- One of two parallel bars that form a small robot arm's forearm. This one is also the lever that a push rod works.
- Datum: elbow pivot; x toward the wrist.
- Elbow, x 0: turns on an M3 screw fixed in the boom.
- Wrist, x 80: turns on an M3 screw fixed in the claw.
- Push rod, x −35: turns on an M3 screw that this bar must hold.
- A cross web, 3 mm thick, joins both bars at x 48 by a 6 mm long tab, and is bonded in.
- The bar moves in a 3.4 mm gap between push rod and boom plate.
- Load: claw and payload weigh 0.5 N at the wrist; a stalled servo puts 0.17 N m through the elbow.
- Light weight counts, since the arm's servos carry it. 2,000 a year.

The servo's 0.17 N m sets the strength, and the 3.4 mm gap sets the thickness: 3 mm sheet, with 0.2 mm of play each side. Acrylic is light and laser cuts to shape without tooling.

The bar is 9 mm wide and grows to an 11 mm eye at the elbow, where bending peaks. The weakest section is the plain bar just beside the eye: its modulus is 3 × 9² / 6 = 40 mm³, so stall gives at most 170 / 40 = 4.2 MPa.

Elbow and wrist are 3.2 mm running holes. The tail's hole is drilled and tapped M3, because the push rod's screw is held here.

The web's slot is 6.2 × 3.2 mm on the centre line, where bending stress is least, with 0.2 mm over the tab for fit and glue.

The part in FreeCAD (millimetres):

```python
"""Left forearm."""

import FreeCAD as App
import Part
from FreeCAD import Vector

T = 3  # extruded acrylic sheet, within 0.15
PLAY = 0.2  # between plates that turn on each other, and round a tab in its slot
SLOT = T + PLAY
M3 = 3
PIVOT_HOLE = 3.2  # an M3 screw runs in it
TAPPED = M3  # drilled and tapped, so that its screw leaves the acrylic without hoop stress
LINK_L, CRANK_L = 80, 35
BAR_W = 9
EYE_R = 5.5
TAB = 6
TIE_AT = 48


def bar(start, end, width):
    r = width / 2
    outline = Part.Wire([
        Part.LineSegment(Vector(start, -r, 0), Vector(end, -r, 0)).toShape(),
        Part.Arc(Vector(end, -r, 0), Vector(end + r, 0, 0), Vector(end, r, 0)).toShape(),
        Part.LineSegment(Vector(end, r, 0), Vector(start, r, 0)).toShape(),
        Part.Arc(Vector(start, r, 0), Vector(start - r, 0, 0), Vector(start, -r, 0)).toShape(),
    ])
    return Part.Face(outline).extrude(Vector(0, 0, T))


def holes(d, *places):
    return [Part.makeCylinder(d / 2, T + 2, Vector(x, y, -1)) for x, y in places]


def slots(size, *places):
    length, width = size
    return [
        Part.makeBox(length, width, T + 2, Vector(x - length / 2, y - width / 2, -1))
        for x, y in places
    ]


forearm = bar(-CRANK_L, LINK_L, BAR_W)
forearm = forearm.fuse(Part.makeCylinder(EYE_R, T)).removeSplitter()
cutters = holes(PIVOT_HOLE, (0, 0), (LINK_L, 0))
cutters += holes(TAPPED, (-CRANK_L, 0))
cutters += slots((TAB + PLAY, SLOT), (TIE_AT, 0))
forearm = forearm.cut(cutters)

result = forearm
Part.show(result)
```
